The fixed foot of a robot arm, carrying its turning joint. Heights are from the underside, x forward from the turning axis, in mm.

- Below: M16 threads at ±142, ±142; 10 mm pins at (110, 154) and (−110, −154).
- Gear unit, seated at 156: body 150 wide, 32 deep; flange 183; sixteen M8 on a 168 circle. It needs grease room underneath.
- Turntable, underside at 205: a groove, radius 157 to 169, 5 deep, for a dust seal without contact.
- A 25 mm cable bundle rolls round the gear unit at radius 136. Its lower end is clamped to the floor by an M6 at (−81, 81). Its upper end hangs from the turntable in a clamp that sweeps round at height 160 and reaches out to radius 157.6.
- Earth lug: M5 at (−84, −36), height 60, facing the plug plate.
- Plug plate at x = −224: 246 × 138, centred at 83; M5 at y ±115 and ±41, 61 above and below.
- Stop block at x = −172, height 178: two M8 at ±13 upright, 10 mm pin between; 40 kN sideways.
- Lifting brackets at y = ±184: M10 at x ±58, height 104, and x ±22, height 48.

Joint torque 1380 N m, tipping 2 kN m. Oily workshop. 300 yearly.

The part stands still, so its weight costs the drives nothing. Ductile iron gives stiffness and strong threads, and sand casting suits a hollow shape at 300 a year.

A tower of 96 mm radius carries the gear unit in a bored seat, with a 10 mm grease sump below and a threaded outlet. Round it runs a cable trough out to radius 160. The bundle fills 123.5 to 148.5, so it clears both walls by about 11 mm or more, and a boss behind the stop's pin by 4.5. The clamp that hangs it from the turntable is wider: it would pass the drum's wall as cast, there at radius 159.4, by only 1.8, and that wall can stray by 1 mm or more. So a band of the wall, from height 154 to 166, is milled to radius 160 with a disc cutter. That keeps 2.4 mm free and leaves the wall 7.3 thick. Only the stop's lower screw comes nearer: 13 mm deep in its thread, its tip passes the clamp by 1.4.

The drum's rim ends at 208. It stands 3 mm in the turntable's groove, 2 mm short of its floor and over 2 mm from its sides, and so makes the dust seal.

One core forms the trough and the way out to the plug plate. A second hollows the tower from below and keeps its wall near 10 mm, where a solid block would shrink into voids. The drum's wall goes from 10 mm to about 7 at the top. Seats and pads are milled.

CAD program (CadQuery, mm):

```python
"""Base."""

import math
import cadquery as cq

STOCK = 3  # machining stock on castings
DRAFT = 1.5
LEAD_IN = 0.6  # chamfer on seats and spigots
PITCH = {3: 0.5, 4: 0.7, 5: 0.8, 6: 1, 8: 1.25, 10: 1.5, 12: 1, 16: 2, 36: 1.5}  # M12 and M36 are fine threads, for fittings
CLEAR = {3: 3.4, 4: 4.5, 5: 5.5, 6: 6.6, 8: 9, 10: 11, 16: 18}


class Reducer:
    """A reducer unit with its own output bearing. z = 0 is the back of its flange; the output face looks up."""

    def __init__(self, pcd, angles, body, depth):
        self.pcd = pcd
        self.angles = angles
        self.body = body
        self.depth = depth


def evenly(count, first=0.0):
    return tuple(first + k * 360 / count for k in range(count))


MAIN_GEAR = Reducer(pcd=168, angles=evenly(16, 11.25), body=150, depth=32)
FOOT_W, FOOT_T, FOOT_R, FOOT_BOLT, BASE_PARTING = 348, 27, 45, 142, 14
FOOT_REBATE = 7  # under the rim, for the clamps that hold it on the mill
FOOT_DOWELS = [(110, 154), (-110, -154)]  # a round pin and a diamond pin
DRUM_R, DRUM_IN, DRUM_H, DRUM_TAPER, BASE_FLOOR = 170, 160, 208, 3.6, 10
TOWER_R, TOWER_H, TOWER_WALL = 96, 156, 10  # carries the waist reducer
SUMP_H = 10  # grease room under the waist reducer
SUMP_Z = TOWER_H - MAIN_GEAR.depth - SUMP_H
PORT_X, PORT_W, PORT_TOP, PORT_WALL, PORT_RIM = -224, 246, 152, 8, 16  # connector box
PORT_Z, PORT_H = (PORT_TOP + BASE_PARTING) / 2, PORT_TOP - BASE_PARTING
STOP_X, STOP_Z, STOP_SIZE, STOP_PITCH = -172, 178, (42, 24, 26), 26
LIFT_Y = -184
LIFT_Z = 22
LIFT_H = 95
BOND_SPOT, BOND_D = (-84, -36, 60), 18  # the base's earth point, on the tower behind the connector plate
LOOP_R = 136
LOOP_START = 135
LOOP_BUNDLE = 25
HANGER_Z, HANGER_BAND = 160, 12  # where the loop's upper clamp sweeps past the drum's wall, and the height of the band milled for it
LIFT_SPOTS = [(-58, 82), (58, 82), (-22, 26), (22, 26)]


class Holes:
    """Holes that enter a face, whose normal points out of the metal.
    kind: "through", "tap" (blind), "tap through", "ream" (blind), "ream through", "sink" (flat floor) or "seat" (a fit, with a lead-in)."""

    def __init__(self, face, spots, d, depth, kind="through"):
        self.face = face
        self.spots = spots
        self.d = d
        self.depth = depth
        self.kind = kind


X, Y, Z = cq.Vector(1, 0, 0), cq.Vector(0, 1, 0), cq.Vector(0, 0, 1)
CENTRE = [(0, 0)]


def face(normal, *origin):
    return cq.Plane(origin, Y if normal.x else X, normal)


def polar(r, angle):
    return r * math.cos(math.radians(angle)), r * math.sin(math.radians(angle))


def circle_of(pcd, angles):
    return [polar(pcd / 2, a) for a in angles]


def corners(w, h):
    return [(i * w / 2, j * h / 2) for i, j in ((1, 1), (-1, 1), (-1, -1), (1, -1))]


def clamp_reach(bundle):
    """From the middle of a harness clamp's loop down to its foot, and across to its screw."""
    return bundle / 2 + 3, bundle / 2 + 9


def flipped(spots):
    """The same spots, seen from the other side."""
    return [(u, -v) for u, v in spots]


def rounded(w, h, r):
    """A rectangle with round corners."""
    return cq.Sketch().rect(w, h).vertices().fillet(r).reset()


def spun(points, radii=()):
    """An outline of (radius, height), revolved about Z; radii: one for each corner."""
    profile = cq.Sketch().polygon([*points, points[0]])
    for point, radius in zip(points, radii):
        if radius:
            profile = profile.vertices(cq.selectors.NearestToPointSelector(point)).fillet(radius).reset()
    return cq.Workplane("XZ").placeSketch(profile).revolve(360, (0, 0, 0), (0, 1, 0))


def rod(plane, d, low, high, draft):
    """A round boss or core along the plane's normal; d holds at high."""
    root = d / 2 + (high - low) * math.tan(math.radians(draft))
    return cq.Solid.makeCone(root, d / 2, high - low, plane.origin + plane.zDir * low, plane.zDir)


def pilot_depth(holes):
    """How deep the drill's full diameter goes."""
    return holes.depth + {"tap": 2.5 * PITCH.get(holes.d, 0), "ream": 1}.get(holes.kind, 0)


def drill(body, holes):
    """Takes these holes out of the body."""
    r, depth = holes.d / 2, holes.depth
    wall = [(r + LEAD_IN, 0), (r, -LEAD_IN)] if holes.kind == "seat" else [(r, 0)]
    floor = [(0, -depth)]
    if holes.kind in ("tap", "ream"):
        core = r - (PITCH[holes.d] / 2 if holes.kind == "tap" else 0.1)
        floor = [(core, -depth), (core, -pilot_depth(holes)), (0, -pilot_depth(holes) - core * math.tan(math.radians(20)))]
    cutter = spun([(0, 0), *wall, (r, -depth), *floor]).val()
    return body.cut(cq.Workplane(holes.face).pushPoints(holes.spots).eachpoint(lambda spot: cutter.moved(spot), True))


def skim(body, plane, width=900, height=900, rise=20):
    """Faces the body down to the plane, within a rectangle."""
    return body.cut(cq.Workplane(plane).rect(width, height).extrude(rise))


def blend(casting, feature, radius, above=-math.inf):
    """Adds a feature to the casting, with a fillet along their seam above that height."""
    skins = [cq.Compound.makeCompound(body.faces().vals()) for body in (feature, casting)]

    def on_seam(edge):
        if edge.Center().z <= above:
            return False
        points = [cq.Vertex.makeVertex(*edge.positionAt(t).toTuple()) for t in (0.3, 0.7)]
        return all(skin.distance(point) < 0.01 for skin in skins for point in points)

    return casting.union(feature).edges().filter(on_seam).fillet(radius)


TOWER = face(Z, 0, 0, TOWER_H)
PORT = face(-X, PORT_X, 0, PORT_Z)
PORT_SPOTS = corners(PORT_W - PORT_RIM, PORT_H - PORT_RIM) + corners(PORT_W / 3, PORT_H - PORT_RIM)
FOOT_SPOTS = corners(2 * FOOT_BOLT, 2 * FOOT_BOLT)
STOP_SPOTS = [(0, -STOP_PITCH / 2), (0, STOP_PITCH / 2)]
LOOP_SCREW = polar(LOOP_R - clamp_reach(LOOP_BUNDLE)[1], LOOP_START)
BASE_HOLES = dict(
    foot=Holes(face(-Z, 0, 0, 0), FOOT_SPOTS, CLEAR[16], FOOT_T),
    dowels=Holes(face(-Z, 0, 0, 0), flipped(FOOT_DOWELS), 10, 14, "ream"),
    washers=Holes(face(Z, 0, 0, FOOT_T + 1), FOOT_SPOTS, 32, 3, "sink"),
    seat=Holes(TOWER, CENTRE, MAIN_GEAR.body, TOWER_H - SUMP_Z, "seat"),
    reducer=Holes(TOWER, circle_of(MAIN_GEAR.pcd, MAIN_GEAR.angles), 8, 18, "tap"),
    plate=Holes(PORT, PORT_SPOTS, 5, 10, "tap"),
    stop=Holes(face(-X, STOP_X, 0, STOP_Z), STOP_SPOTS, 8, 13, "tap through"),
    stop_dowel=Holes(face(-X, STOP_X, 0, STOP_Z), CENTRE, 10, 12.5, "ream"),  # blind, so the dowel is shut in
    bond_face=Holes(face(-X, BOND_SPOT[0] - 2, *BOND_SPOT[1:]), CENTRE, BOND_D + 2, 2, "sink"),
    bond=Holes(face(-X, *BOND_SPOT), CENTRE, 5, 11, "tap"),
    lift=Holes(face(-Y, 0, LIFT_Y, LIFT_Z), LIFT_SPOTS, 10, 15, "tap"),
    far_lift=Holes(face(Y, 0, -LIFT_Y, LIFT_Z), flipped(LIFT_SPOTS), 10, 15, "tap"),  # for the second bracket, which comes off after transport
    clamp=Holes(face(-Z, 0, 0, 0), flipped([LOOP_SCREW]), 6, BASE_FLOOR, "tap through"),
    drain=Holes(face(-X, -TOWER_R, 0, SUMP_Z + SUMP_H / 2), CENTRE, 6, TOWER_R - MAIN_GEAR.body / 2 + 0.5, "tap through"))


def base_body():
    """The base's outside as cast: foot, drum, connector box and the pads for stop and lifting brackets."""
    parting = cq.Workplane("XY", origin=(0, 0, BASE_PARTING))
    top = DRUM_H + STOCK
    body = spun([(0, BASE_PARTING), (DRUM_R, BASE_PARTING), (DRUM_R - DRUM_TAPER, top), (0, top)])
    pads = [(150, 44, 0, side * (LIFT_Y - STOCK - 2 + 22), LIFT_Z + LIFT_H) for side in (1, -1)]
    for w, h, x, y, high in [(130, PORT_W + 5, PORT_X - STOCK - 2 + 65, 0, PORT_TOP), *pads]:
        box = (
            cq.Workplane("XY", origin=(x, y, BASE_PARTING))
            .placeSketch(rounded(w, h, 4))
            .extrude(high - BASE_PARTING, taper=1.1)
            .faces(">Z").edges().fillet(3)
        )
        body = blend(body, box, 5, above=BASE_PARTING + 1)
    stop_pad = (
        cq.Workplane("XY", origin=(STOP_X - STOCK - 1 + 12, 0, PORT_TOP - 4))
        .placeSketch(rounded(24, 42, 4))
        .extrude(STOP_Z + STOP_SIZE[0] / 2 - PORT_TOP + 6, taper=DRAFT)
    )
    collar = spun([(0, BASE_PARTING), (DRUM_R + 3, BASE_PARTING), (DRUM_R + 2.6, FOOT_T - 0.5), (DRUM_R - 0.7, FOOT_T + 3), (0, FOOT_T + 3)])

    plan = rounded(FOOT_W, FOOT_W, FOOT_R)
    sole = FOOT_W - 2 * FOOT_REBATE
    foot = (
        parting.placeSketch(plan).extrude(FOOT_T - BASE_PARTING, taper=2 * DRAFT)
        .faces(">Z").edges().fillet(2)
        .union(parting.placeSketch(plan).extrude(FOOT_REBATE - BASE_PARTING, taper=2 * DRAFT))
        .union(
            cq.Workplane("XY", origin=(0, 0, FOOT_REBATE))
            .placeSketch(rounded(sole, sole, FOOT_R - FOOT_REBATE))
            .extrude(-FOOT_REBATE - STOCK, taper=2 * DRAFT)
        )
    )
    return body.union(stop_pad).union(collar).union(foot)


def base_room():
    """The cable trough round the tower, the reducer's pocket and the way out through the connector box."""
    floor = SUMP_Z + STOCK
    bore = MAIN_GEAR.body / 2 - STOCK
    stem = TOWER_R - 18
    room = spun([(0, floor), (bore, floor), (bore + 0.7, TOWER_H + STOCK), (TOWER_R - 0.7, TOWER_H + STOCK), (TOWER_R, floor - 6), (stem, floor - 30), (stem + 2, BASE_FLOOR),
                 (DRUM_IN, BASE_FLOOR), (DRUM_IN - 1, DRUM_H + 40), (0, DRUM_H + 40)], [0, 3, 0, 0, 10, 10, 6, 6, 0, 0])
    room = room.cut(rod(face(-X, *BOND_SPOT), BOND_D, -20, 2, 2 * DRAFT))
    room = room.cut(rod(face(X, -DRUM_IN, 0, STOP_Z), 15, -2, 7, 2 * DRAFT))  # behind the stop's dowel
    inside = (
        cq.Workplane(face(-X, PORT_X + 16, 0, PORT_Z))
        .placeSketch(rounded(PORT_W - 2 * PORT_WALL, PORT_H - 2 * PORT_WALL, 6))
        .extrude(-112)
    )
    mouth = (
        cq.Workplane(face(-X, PORT_X + 20, 0, PORT_Z))
        .placeSketch(rounded(PORT_W - 2 * PORT_RIM, PORT_H - 2 * PORT_RIM, 6))
        .extrude(60)
    )
    return room.union(inside).union(mouth)


def base_dome():
    """The hollow under the tower, open to the pedestal."""
    roof, r = SUMP_Z - TOWER_WALL, TOWER_R - 18 - TOWER_WALL
    return spun([(0, -STOCK - 1), (r + 3, -STOCK - 1), (r - 1, roof), (0, roof)], [0, 0, 8, 0])


base = base_body().cut(base_room()).cut(base_dome())
base = skim(base, face(-Z, 0, 0, 0))
base = skim(base, face(Z, 0, 0, DRUM_H))
base = base.cut(cq.Workplane(TOWER).circle(TOWER_R + 3).extrude(10))
# milled to DRUM_IN, as the cast wall can stray into the clamp's way
base = base.cut(
    cq.Workplane("XY", origin=(0, 0, HANGER_Z - HANGER_BAND / 2))
    .circle(DRUM_IN).circle(DRUM_IN - 20).extrude(HANGER_BAND)
)
base = skim(base, PORT)
base = skim(base, BASE_HOLES["stop"].face, 60, 2 * (STOP_Z - PORT_TOP - 4))
base = skim(base, face(-X, STOP_X, 0, DRUM_H), 60, 30)
base = skim(base, BASE_HOLES["lift"].face)
base = skim(base, BASE_HOLES["far_lift"].face)
for holes in BASE_HOLES.values():
    base = drill(base, holes)

result = base
```
